- End-of-travel cushion on a robot's lower arm, for the shoulder and elbow joints.
- Datum: an M6 tapped hole in a flat milled face.
- Behind the hole, at 14 mm, a cast tongue backs the part. Ahead of it, at 38 mm, the stop arrives.
- Places come in left and right pairs.
- The screw holds a steel bush, 15 mm across and 20 long, under a 20 mm washer.
- Worst stop: the end of a round post 28 mm across, its centre 15 mm above the face.
- Load: the shoulder's 7,000 N m on a lever of 218 mm, or 32 kN, in a slow overrun.
- Other parts touch some 17 mm after first contact.
- Needed: 1,600 a year, for dusty workshops.

The force runs straight from the stop through the part into the tongue, so the body fills that 52 mm and the tongue takes most of it. The squeezed body also leans on the bush. It is 44 mm wide and 20 thick, level with the bush.

Contact is small. The post overlaps the 20 mm thickness on about 440 mm², which means over 70 MPa. A soft grade would fold, so this is polyurethane of 65 Shore D. I expect about 13 mm of squeeze, inside the 17 available. The post's landing is the weak spot and needs a test.

A plain 15 mm hole without a counterbore lets the part be turned over, so one shape fits left and right. Corners have radii of 4 and 6 mm, and two are cut off at an angle. The pads are milled from cast block.

The model, in CadQuery:

```python
"""Damper. Polyurethane of 65 Shore D."""

import cadquery as cq

DAMPER_HEEL, DAMPER_TOE, DAMPER_HALF, DAMPER_RUBBER = 14, 38, 22, 20  # from the screw to the tongue, and to the flank that is struck
DAMPER = [
    (-DAMPER_HEEL, -DAMPER_HALF),
    (DAMPER_TOE, -DAMPER_HALF),
    (DAMPER_TOE, 14),
    (DAMPER_TOE - 8, DAMPER_HALF),
    (0, DAMPER_HALF),
    (-DAMPER_HEEL, 8),
]
DAMPER_SLEEVE_OUTSIDE = 15

damper = (
    cq.Workplane("XY")
    .polyline(DAMPER)
    .close()
    .extrude(DAMPER_RUBBER)
    .edges("|Z and (not <Y)")
    .fillet(6)
    .edges("|Z and <Y")
    .fillet(4)
    .faces(">Z")
    .workplane(origin=(0, 0, DAMPER_RUBBER))
    .hole(DAMPER_SLEEVE_OUTSIDE)
)

result = damper
```
